Two steel plates, each 4 mm thick with reamed 12 mm holes, stand 40.5 mm apart over their outer faces. A 30 mm thick wheel arm moves between them. One pin design has to serve two places: as the pivot, running in 12 mm bronze bushes in the arm, and as the travel stop, standing in a 20 mm hole in the arm. The stop sees up to 1.5 kN across its middle 30 mm when the wheel strikes a sill. The pin goes in from one side only, and on the far side a tyre turns 6.7 mm beyond the plate. It must come out again for service. Each vehicle takes four, so 200 a year.

Since both places share the same holes and span, the stop's load sizes the pin. Across the plates it bends with about 750 N x 10.75 mm = 8 N m, which is 48 MPa in an 11.95 mm shank. C45 bar carries that easily. The 0.05 mm under the holes lets the pin slide in by hand.

I turn it with a 16 mm head, 3 mm thick, that stops against the first plate. At the far end a groove, 10 mm at its floor and 1.25 mm wide, takes a standard spring clip. A nut would need more length; this end stands only 4 mm past the plate and stays clear of the tyre. The grip is 40.7 mm, so the clip doesn't pinch the plates. The tip is chamfered to find the second hole, and the pin is blackened.

CAD program (build123d, mm):

```python
"""Swing pin."""

from functools import cache
from build123d import *

CHASSIS_T = 4
SWING_X = (158, 188)
PIN_D = 12
HERE = Location()
TO_FRONT = Rot(90, 0, 0)


def several(at):
    return Locations(*(at if isinstance(at, list) else [at]))


def figure(corners):
    """A face through (x, y) or (x, y, corner radius)."""
    with BuildSketch() as outline:
        with BuildLine():
            Polyline(*[c[:2] for c in corners], close=True)
        make_face()
        for x, y, r in (c for c in corners if len(c) > 2):
            fillet(outline.vertices().sort_by_distance((x, y, 0))[0], r)
    return outline.sketch


def turned(profile, at=HERE, mode=Mode.ADD):
    """Revolves a half section of (diameter, z) about z."""
    with BuildPart(mode=Mode.PRIVATE) as body:
        revolve(TO_FRONT * figure([(p[0] / 2, *p[1:]) for p in profile]), Axis.Z)
    with several(at):
        add(body.part, mode=mode)


SWING_T = SWING_X[1] - SWING_X[0]
CHEEK_HALF = SWING_T / 2 + 1.25 + CHASSIS_T
PIN_GRIP, PIN_GROOVE = 2 * CHEEK_HALF + 0.2, (10, 1.25)


@cache
def make_swing_pin():
    """Pivot and travel stop; its groove takes a DIN 6799 clip."""
    d, grip, (floor, width) = PIN_D - 0.05, PIN_GRIP, PIN_GROOVE
    with BuildPart() as pin:
        turned([(0, -3), (15, -3), (16, -2.5), (16, 0), (d, 0), (d, grip), (floor, grip), (floor, grip + width), (d, grip + width), (d, grip + 3.3), (d - 1, grip + 3.8), (0, grip + 3.8)])
    return pin.part


result = make_swing_pin()
```
